A controller case sits on top of a carbon arm tube, 36 mm in diameter, and two of these pieces hold it down from below, 92 mm apart. The tube may not be drilled for them.

With the tube's axis as zero: the case has an M3 thread on each side of the tube, 23.5 mm from the axis, in a flat face 1 mm above it. On the rear arms an 8 mm hose runs along under the tube, with its top 21 mm below the axis.

Case and contents weigh about 0.25 kg, so a 3 g landing asks for only 7 N. The harder duty is vibration from a motor that turns at up to 4,000 rpm: the case may not creep along the tube. Depot staff take it off with a hex key. It gets wet with rain and spray. Each aircraft has four cases, and we build 1,000 aircraft a year.

The hose sets the thickness. Between the tube at 18 mm and the hose at 21 mm there are 3 mm, so the band is 2.5 mm thick and leaves 0.5. It is 10 mm wide and follows the lower half of the tube.

Each end has an ear with a 3.4 mm hole at 23.5 mm for an M3 screw from below. The ears stop 1 mm under the axis, and the case's faces are 1 mm above it. This 2 mm gap never closes, so the screws always pull case and strap onto the tube, and friction holds the case without a hole in the carbon. The ears are 8 mm deep, and a bar links them to the band so that they don't bend as the screws are tightened.

Glass-filled nylon is gentler to the tube than metal and strong enough for the case's small forces, but not for M3 screws at their usual 1 N m. As the gap never closes, the band takes the screws' whole pull. Just below the bar, each newton of a screw's pull bends the band with an arm of about 2.3 mm and stretches it with 1.1 N: 2.3 / 10.4 + 1.1 / 25 = 0.27 MPa. At 1 N m a screw pulls with about 1,670 N, which would ask for 450 MPa, and wet nylon of this kind breaks at about 100 MPa. So the screws are tightened, at the depot too, by only 0.1 N m beyond what it takes to turn them in: 167 N each, and 45 MPa. The four screws then press the case onto the tube with 670 N. At a friction of 0.2 that holds 130 N, some 50 times the case's weight. With 8,000 a year it is moulded, ready with its holes, in a mould that opens toward the tube.

The part in build123d (millimetres):

```python
"""Case strap."""

import math
from functools import cache
from build123d import *

DRAFT = 1
CORE_DRAFT = 0.6
CLEAR = {3: 3.4, 4: 4.5, 5: 5.5, 6: 6.2}  # clearance holes
TUBE_D = 36
MOUNT_GAP = 1
STRAP_AT, STRAP_W, STRAP_SEAT = (46, 23.5), 10, -9


def tan(degrees):
    return math.tan(math.radians(degrees))


def corners(x, y):
    return [(-x, -y), (x, -y), (x, y), (-x, y)]


def outline(points, plane=Plane.XY, r=0):
    with BuildSketch(plane) as sketch:
        Polygon(*points, align=None)
        if r:
            fillet(sketch.vertices(), r)
    return sketch.sketch


def oblong(w, h, r=0, plane=Plane.XY, at=(0, 0)):
    return outline([(at[0] + x, at[1] + y) for x, y in corners(w / 2, h / 2)], plane, r)


def drafted(sketch, plane, length, angle):
    """A sketch on that plane, extruded, that narrows on its way by this angle."""
    with BuildPart() as prism:
        extrude(sketch, length, dir=plane.z_dir)
        draft([face for face in prism.faces() if abs(face.normal_at().dot(plane.z_dir)) < 0.5], plane, angle if length > 0 else -angle)
    return prism.part


def slab(w, h, z0, z1, at=(0, 0), r=0, draft=DRAFT, plane=Plane.XY):
    """A block, w x h at z0, that narrows toward z1 by its draft."""
    return drafted(oblong(w, h, r, plane.offset(z0), at), plane.offset(z0), z1 - z0, draft)


def peg(d, z0, z1, at=(0, 0), draft=DRAFT, plane=Plane.XY):
    """A round boss or pin, d across at z0, that narrows toward z1 by its draft."""
    foot = Plane(plane.from_local_coords((*at, z0)), x_dir=plane.x_dir, z_dir=plane.z_dir * (z1 - z0))
    return Solid.make_cone(d / 2, d / 2 - abs(z1 - z0) * tan(draft), abs(z1 - z0), foot) if draft else Solid.make_cylinder(d / 2, abs(z1 - z0), foot)


def rod(d, z0, z1, at=(0, 0), plane=Plane.XY):
    return peg(d, z0, z1, at, 0, plane)


def tube_seat(extra=0):
    return rod(TUBE_D + 2 * extra, -100, 100, plane=Plane.YZ)


@cache
def make_case_strap():
    ears = [(0, -STRAP_AT[1]), (0, STRAP_AT[1])]
    with BuildPart() as strap:
        add(tube_seat(2.5))
        add(slab(STRAP_W, 60, -MOUNT_GAP, -30), mode=Mode.INTERSECT)
        add([peg(8.6, -MOUNT_GAP, STRAP_SEAT, at) for at in ears] + [slab(7, 2 * STRAP_AT[1], -MOUNT_GAP, STRAP_SEAT)])
        add([tube_seat(), *(peg(CLEAR[3], -MOUNT_GAP, STRAP_SEAT, at, -CORE_DRAFT) for at in ears)], mode=Mode.SUBTRACT)
    return strap.part


result = make_case_strap()
```
